A speed change in a gear shaper slides a pair of gears 46 mm to the rear, at rest and by hand, and this fork moves them along a fixed 16.03 mm rail. Take as datum the rail's axis level with the middle of the gears' neck, in the front position. The neck is 62 mm in diameter and 28 mm wide, with its axis 145 mm to the side and 6 mm above the rail. The selector's finger, 20 mm in diameter and 12 mm wide, pushes with up to 320 N; it lies 15 mm in front of the datum, its centre 22 to 28 mm below the rail. Ball grooves in the rail, 46 mm apart, start 26 mm behind the datum and must hold either gear. A wall stands 84 mm behind the datum and may serve as the end stop. Oil drips on everything; 40 a year.

The gears resist 145 mm from the rail, so the danger is jamming, not breaking. A hub jams when twice the friction times the offset of the push exceeds its length. The finger pushes at most 28 mm below the rail, so with 74 mm the fork slides up to a friction of 74/(2 × 28) = 1.3, far above oiled steel on iron. The gears' resistance at 145 mm only makes the push heavier: at a friction of 0.15 the finger needs 1 + 2 × 0.15 × 145/74 = 1.6 times that resistance. At the start it must also lift the plunger's ball, pressed with up to 110 N, up the 30° side of its groove; with friction at ball and hub that takes up to 110 × (tan(30° + 8.5°) + 0.15) = 104 N. So 320 N still move gears that resist with (320 − 104)/1.6 = 135 N. The hub ends 38 mm behind the datum, and after 46 mm of travel it meets the wall.

The jaw is 27.8 mm thick in the 28 mm neck, with a 64 mm slot that clears the neck by 1 mm all round. Under the hub a pad has a slot 20.2 mm wide for the finger. A boss on top, 26 mm behind the datum, is tapped M10 for a spring plunger whose ball drops into the grooves.

Hub, arm, jaw and boss in one piece suit a sand casting in ductile iron, with 1.5° of draft and 2.5 mm radii where the arm meets jaw and hub. Jaw and finger slot are milled; the hub is reamed to 16.08 mm.

CAD program (CadQuery, mm):

```python
"""First fork, with its rail along y through the origin; the brief's datum lies at y = 631, the rear toward +y and the top toward +z."""

import math
import cadquery as cq

PLAY = 0.04
FLOAT = 0.1
DRAFT, CAST_R = 1.5, 2.5  # degrees on sand castings, and the radius in their corners
REAR_WALL = (715, 740)
MAIN_X = 45
MAIN_Z = 1200
COARSE = 4
FACE = 22
CLUSTER_GAP = 28
SECOND_PAIRS = ((20, 92), (50, 62))
FINAL_PAIR = (35, 100)
LAY_Z = MAIN_Z + COARSE * sum(FINAL_PAIR) / 2
CLUSTER_Z = LAY_Z + COARSE * sum(SECOND_PAIRS[0]) / 2
CLUSTER_L = 2 * FACE + CLUSTER_GAP
SHIFT = 46
FIRST_Y = 595
CLUSTER_NECK = 62
FORK_HUB_D, JAW_L, FINGER_SLOT = 30, 52, (-34, -11)
FINGER_D = 20
RAIL_D = 16
RAIL_X = (-100, -145)
RAIL_Z = 1688
DETENT = (10, 19)
DETENT_BOSS = 26
SHIFT_NOTCHES = (REAR_WALL[0] - 12 - SHIFT, REAR_WALL[0] - 12)
SELECTOR = (639, 1616)


def both(half, middle=0):
    return middle - half, middle + half


def across(span):
    """A workplane across y at the far end of a span; it extrudes back toward the near end."""
    return cq.Workplane("XZ", origin=(0, span[1], 0))


def web(profile, span):
    """A profile drawn out along y; its two faces lean in along z, to both sides, and leave the sand."""
    reach = 300
    (low, high), lean = span, reach * math.tan(math.radians(DRAFT))
    lozenge = [(low, 0), (low + lean, -reach), (high - lean, -reach), (high, 0), (high - lean, reach), (low + lean, reach)]
    return profile.extrude(high - low).intersect(
        cq.Workplane("YZ").polyline(lozenge).close().extrude(reach, both=True))


def fork_casting(finger, hub, detent):
    """A speed fork about its rail along y, parted at z = 0."""
    x, z, middle = MAIN_X - RAIL_X[0], CLUSTER_Z - RAIL_Z, FIRST_Y + CLUSTER_L / 2
    root, tip, half = x + 8 - JAW_L, x + 8, CLUSTER_GAP / 2 - FLOAT

    # The jaw, with its corners rounded
    corners = [(root - 2, 0, 40), (root + 14, z - 43, 20), (tip - 1, z - 43, 4), (tip, 0, 0), (tip - 1, z + 43, 4), (root + 14, z + 43, 20)]
    body = across(both(half, middle)).polyline([c[:2] for c in corners]).close().extrude(2 * half)
    for u, v, r in corners:
        if r:
            body = body.edges(cq.selectors.NearestToPointSelector((u, middle, v))).fillet(r)

    # The arm, blended into the back of the jaw
    span = both(11, middle)
    arm = web(across(span).polyline([(0, -8), (root + 16, -22), (root + 16, 28), (0, 8)]).close(), span)
    body = (
        body.union(arm)
        .edges(cq.selectors.BoxSelector((root - 6, middle - 11.5, -23), (root + 11, middle + 11.5, 30)))
        .fillet(CAST_R)
    )

    # The hub, its seam turned away from the arm
    barrel = web(across(hub).circle(FORK_HUB_D / 2), hub).rotate((0, 0, 0), (0, 1, 0), 180)
    body = (
        body.union(barrel)
        .edges(cq.selectors.BoxSelector((9, middle - 12, -12), (16, middle + 12, 12)))
        .fillet(CAST_R)
    )

    # The lug for the selector's finger, and the detent boss
    span = both(20, finger)
    lug = web(across(span).polyline([(-9, 0), (-8, FINGER_SLOT[0]), (8, FINGER_SLOT[0]), (9, 0)]).close(), span)
    boss = cq.Workplane("XY", origin=(0, detent, 0)).circle(10).extrude(DETENT_BOSS, taper=DRAFT)
    return body.union(lug).union(boss)


def make_first_fork():
    """A jaw in the cluster's neck, a slot below for the selector's finger, and the detent above."""
    finger, hub, detent = SELECTOR[0] - SHIFT / 2, (FIRST_Y, REAR_WALL[0] - SHIFT), SHIFT_NOTCHES[0]
    blade = both(CLUSTER_GAP / 2, FIRST_Y + CLUSTER_L / 2)
    pocket = (
        cq.Workplane("XY", origin=(0, finger, FINGER_SLOT[0]))
        .rect(2 * FORK_HUB_D, FINGER_D + 2 * FLOAT)
        .extrude(FINGER_SLOT[1] - FINGER_SLOT[0])
        .edges("|Z").fillet(7)
    )
    neck = (
        across(blade)
        .center(MAIN_X - RAIL_X[0] + 20, CLUSTER_Z - RAIL_Z)
        .slot2D(CLUSTER_NECK + 42, CLUSTER_NECK + 2)
        .extrude(CLUSTER_GAP)
    )
    rail = across(hub).circle(RAIL_D / 2 + PLAY).extrude(hub[1] - hub[0])
    ball = cq.Workplane("XY", origin=(0, detent, 0)).circle(DETENT[0] / 2).extrude(DETENT_BOSS)
    return fork_casting(finger, hub, detent).cut(pocket).cut(neck).cut(rail).cut(ball)


result = make_first_fork()
```
